On the white front panel of an orchard robot this part frames a round headlamp and holds it in place; 120 are needed a year. The panel is 2 mm steel. About the lamp's axis it has an 89 mm hole and three 4.5 mm holes on a 108 mm circle, 120° apart, reached from behind. The lamp has a flange 95 mm across and 3 mm thick that lies on the panel's face. In front of the flange its body is 87.5 mm across, and its lens stands 12 mm off the panel. No screw head should show from the front. Rain, grit and spray chemicals strike the part, and so do twigs.

The part clamps a flange and is seen by everybody, so it is a turned ring in 6061-T6, anodised against the chemicals. For 120 a year a casting or moulding tool isn't worth its price, and a ring comes off a lathe complete but for its threads.

The bore is 88 mm, which passes the lamp's body with 0.25 mm all round. Behind, a recess 96 mm across and 2.8 mm deep takes the flange. A recess of 3 mm would be just as deep as the flange is thick, so the ring could seat on the panel and leave the lamp loose. At 2.8 mm the ring presses on the flange and stands 0.2 mm off the panel.

The ring is 10 mm thick, so the lens stands only 1.8 mm proud of it. It is 122 mm across, which leaves 5 mm of metal outside the screws. The outer front edge has a 2 mm chamfer, so that twigs slide off.

Three blind M4 threads, 5.5 mm deep, open to the rear. Screws 6 mm long reach 3.8 mm into them through the panel and the gap of 0.2 mm. The drilled tips end 1.4 mm under the front face, which stays unbroken.

The model, in FreeCAD:

```python
"""Lamp bezel."""

import math
import FreeCAD as App
import Part
from FreeCAD import Vector

PITCH = {3: 0.5, 4: 0.7, 5: 0.8, 6: 1, 8: 1.25, 10: 1.5, 12: 1.75, 16: 2}  # ISO 261 coarse


def circle(r, count, start=0):
    angles = [math.radians(start + 360 * k / count) for k in range(count)]
    return [Vector(r * math.cos(a), r * math.sin(a), 0) for a in angles]


LAMP_D = 88
BEZEL_D = 122
BEZEL_T = 10
BEZEL_RECESS = 2.8  # the lamp's flange is 3 thick, so the ring presses on it
BEZEL_THREAD = 5.5
BEZEL_SCREWS = circle(54, 3, 90)


def turned(profile):
    """Revolves a profile of (diameter, distance along Z)."""
    points = [Vector(d / 2, 0, z) for d, z in profile]
    half = Part.Face(Part.makePolygon(points + points[:1]))
    return half.revolve(Vector(0, 0, 0), Vector(0, 0, 1), 360)


def blind_thread(d, at, depth):
    """A tapped hole, drilled three pitches deeper than its thread."""
    core, floor = d - PITCH[d], depth + 3 * PITCH[d]
    hole = turned([(0, 0), (d, 0), (d, depth), (core, depth), (core, floor), (0, floor + 0.3 * core)])
    return hole.translated(at)


BEZEL = [
    (LAMP_D + 8, 0),
    (BEZEL_D, 0),
    (BEZEL_D, BEZEL_T - 2),
    (BEZEL_D - 4, BEZEL_T),
    (LAMP_D + 2, BEZEL_T),
    (LAMP_D, BEZEL_T - 1),
    (LAMP_D, BEZEL_RECESS),
    (LAMP_D + 8, BEZEL_RECESS),
]

part = turned(BEZEL)
for p in BEZEL_SCREWS:
    part = part.cut(blind_thread(4, p, BEZEL_THREAD))

result = part
Part.show(result)
```
